This is the lower side member of a rover's open body, one on the left and one on the right, four a year. It fits between two corner posts whose faces are 889 mm apart. From its middle, rubber mounts with M6 bolts sit below it at ±355.6 mm, and M5 bolts pass into plates on its inboard face at ±76.2, 101.6, 279.4, 304.8, 406.4 and 431.8 mm. An equipment tray hangs on that face by M5 bolts at 381 and 25.4 mm ahead of the middle and a 4.2 mm tapping screw 35 mm behind it. Each side carries about 100 N between the mounts, and students want to add instruments anywhere along it on a 25.4 mm pitch, outdoors in dry weather.

A square tube gives flat faces for plates, tray and later additions. I use 25.4 mm 6063-T6 with 1.5 mm walls, sawn to 889 mm and drilled in a jig.

With the whole 100 N at mid-span, bending is 100 × 711 / 4 = 17.8 Nm. At a row of holes the section keeps about 860 mm³, so the stress is 21 MPa.

- **Grid:** 5.3 mm holes run along both directions at 25.4 mm pitch. The vertical row leaves out the two mount positions.
- **Sleeved bolts:** the inboard wall is opened to 8.2 mm at each structural bolt. A sleeve goes in there and stands on the outer wall, so tightening does not crush the tube.
- **Mounts:** 6.6 mm below and 10.2 mm above, again for a sleeve.

The tray's holes are repeated at the mirrored positions, so one rail fits either side when turned end for end.

CAD program (CadQuery, mm):

```python
"""Bottom rail, drawn about its middle as on the rover's left, which is the near side: x runs to the rear, y inboard, z up."""

import cadquery as cq

PITCH = 25.4
TUBE, TUBE_WALL, TUBE_CORNER = 25.4, 1.5, 2
HALF = TUBE / 2
CLEAR = {3: 3.4, 4: 4.5, 5: 5.3, 6: 6.6, 8: 8.4, 10: 10.2, 12: 12.2}  # hole for each bolt
PILOT = {2.9: 2.3, 3.5: 2.7, 4.2: 3.3, 4.8: 3.8}  # pilot for each tapping screw
CRUSH_HOLE = 8.2
SIDES = (-1, 1)
END_X = 18 * PITCH
RAIL_LONG = 2 * END_X - TUBE
MOUNT_X = 14 * PITCH
MOUNT_SLEEVE_D = 10
POSTS = [(-18, 1), (-13, 1), (-2, -1), (2, 1), (13, -1), (18, -1)]  # place in pitches, and the way its corner plates point
CORNER_HOLES = [(PITCH, 0), (2 * PITCH, 0), (0, PITCH), (0, 2 * PITCH)]
TRAY_BOLTS = (-15 * PITCH, -PITCH)
TRAY_SCREW_X = 35  # a screw from inside holds the rear end of each wide tab
ONE_WALL = 4  # depth that cuts the near wall only


def grid(reach, without=()):
    return [k * PITCH for k in range(-reach, reach + 1) if all(abs(k * PITCH - x) > 9 for x in without)]


def both(*xs):
    return [i * x for x in xs for i in SIDES]


def row(xs):
    return [(x, 0) for x in xs]


PLATE_BOLTS = sorted({k * PITCH + way * u for k, way in POSTS for u, _ in CORNER_HOLES if u})

far_side = cq.Workplane("XZ", origin=(0, HALF, 0))  # its normal points into the tube
top_side = cq.Workplane("XY", origin=(0, 0, HALF))

bore = (
    cq.Workplane("XY")
    .box(RAIL_LONG, TUBE - 2 * TUBE_WALL, TUBE - 2 * TUBE_WALL)
    .edges("|X")
    .fillet(TUBE_CORNER - TUBE_WALL)
)
rail = cq.Workplane("XY").box(RAIL_LONG, TUBE, TUBE).edges("|X").fillet(TUBE_CORNER).cut(bore)

# across the tube, and the wider holes and pilots in its far wall
rail = (
    rail.copyWorkplane(far_side)
    .pushPoints(row(grid(17)))
    .circle(CLEAR[5] / 2)
    .cutBlind(TUBE)
    .copyWorkplane(far_side)
    .pushPoints(row(PLATE_BOLTS + both(*TRAY_BOLTS)))
    .circle(CRUSH_HOLE / 2)
    .cutBlind(ONE_WALL)
    .copyWorkplane(far_side)
    .pushPoints(row(both(TRAY_SCREW_X)))
    .circle(PILOT[4.2] / 2)
    .cutBlind(ONE_WALL)
)

# down through the tube, and the mounts' sleeve holes in its top wall
rail = (
    rail.copyWorkplane(top_side)
    .pushPoints(row(grid(17, both(MOUNT_X))))
    .circle(CLEAR[5] / 2)
    .cutBlind(-TUBE)
    .copyWorkplane(top_side)
    .pushPoints(row(both(MOUNT_X)))
    .circle(CLEAR[6] / 2)
    .cutBlind(-TUBE)
    .copyWorkplane(top_side)
    .pushPoints(row(both(MOUNT_X)))
    .circle((MOUNT_SLEEVE_D + 0.2) / 2)
    .cutBlind(-ONE_WALL)
)

result = rail
```
